Push-button boxes sit between the legs of a lifting tool's handlebar, where the operator's thumbs reach them. Each needs a bracket to its nearest leg.

The leg is mild steel tube, 25 mm in diameter, and its centre line runs 48 mm out from the box's side, parallel to it. The box is folded 1.5 mm sheet, 80 wide, 185 long and 68 deep, with its front on the plane of the tube's centre line. Its side has two 5.5 mm holes for M5 at mid-length, 34 and 48 mm behind that plane.

Operators lean on the boxes, so reckon with 150 N on a box's middle, forward or back. The bracket mustn't get in the way of a hand on the front of the tube. The handlebar is powder-coated as one. We make 60 a year, half for each side.

A single folded strip reaches both faces: a flat that lies behind the tube, and a leg that turns back along the box's side. It is laser-cut from 4 mm S235 so that it can be welded to the handlebar, and is coated with it. From the front the tube stays clear to grip.

The flat ends 56 mm from the box, 8 mm past the tube's centre line, which gives the weld a line on both sides of the tube. It is 50 mm wide. A push of 150 N on the box's middle acts 88 mm from the tube: 13.2 N m over 133 mm³ is 99 MPa, under half the steel's yield.

The leg is 45 mm high, with 5.5 mm holes at 21.5 and 35.5 mm from the tube's back. The inner bend radius is 4 mm, and the lower screw head stays clear of it. The tab is symmetrical about its mid-width, so one shape serves both boxes.

The part in build123d (millimetres):

```python
"""Box tab. x runs from the box's side toward the tube, y along the tube from the tab's mid-width, and z backward from the tube's back, 12.5 mm behind its centre line."""

from build123d import *

CLEAR = {4: 4.5, 5: 5.5, 6: 6.6, 8: 9, 10: 11, 12: 13.5, 20: 22}
TUBE_D = 25
HANDLE_W = 480
BOX_W = 80
BOX_X = 152
BOX_TAB_T = 4
BOX_TAB_SCREWS = (34, 48)
BOX_TAB_W = 50
X, Y, Z = Vector(1, 0, 0), Vector(0, 1, 0), Vector(0, 0, 1)
HIGH = (Align.CENTER, Align.CENTER, Align.MAX)


def at(x=0, y=0, z=0, up=Z, along=None):
    """A place whose z axis points along up and whose x axis points along along."""
    return Location(Plane((x, y, z), x_dir=along or (Y if abs(up.X) > 0.9 else X), z_dir=up))


def panel(x0, x1, y0, y1, r=0, mode=Mode.ADD):
    with Locations(((x0 + x1) / 2, (y0 + y1) / 2)):
        RectangleRounded(abs(x1 - x0), abs(y1 - y0), r, mode=mode) if r else Rectangle(abs(x1 - x0), abs(y1 - y0), mode=mode)


def block(x0, x1, y0, y1, z0, z1, mode=Mode.ADD):
    with Locations(((x0 + x1) / 2, (y0 + y1) / 2, (z0 + z1) / 2)):
        Box(abs(x1 - x0), abs(y1 - y0), abs(z1 - z0), mode=mode)


def bore(d, depth, *places):
    with Locations(*places):
        Cylinder(d / 2, depth, align=HIGH, mode=Mode.SUBTRACT)


def flange(place, length, height, t, r, wings=(0, 0)):
    """A square bend and its leg. The place lies under the middle of the flat's edge: x along it, y outward, z the way of the fold.
    height is over the flat's underside; wings widen the leg past the bend at each end."""
    with BuildPart() as leg:
        with BuildSketch(Plane.YZ.offset(-length / 2)):
            with Locations((0, r + t)):
                Circle(r + t)
                Circle(r, mode=Mode.SUBTRACT)
            panel(0, r + t, 0, r + t, mode=Mode.INTERSECT)
        extrude(amount=length)
        block(-length / 2, length / 2, r, r + t, r + t, height)
        if any(wings):
            block(-length / 2 - wings[0], length / 2 + wings[1], r, r + t, r + 2 * t, height)
    return place * leg.part


t = BOX_TAB_T
with BuildPart() as tab:
    block(2 * t, HANDLE_W / 2 - BOX_X - BOX_W / 2 + 8, -BOX_TAB_W / 2, BOX_TAB_W / 2, 0, t)
    add(flange(at(2 * t, 0, 0, along=Y), BOX_TAB_W, 45, t, t))
    bore(CLEAR[5], t, *[at(t, 0, z - TUBE_D / 2, X) for z in BOX_TAB_SCREWS])

result = tab.part
```
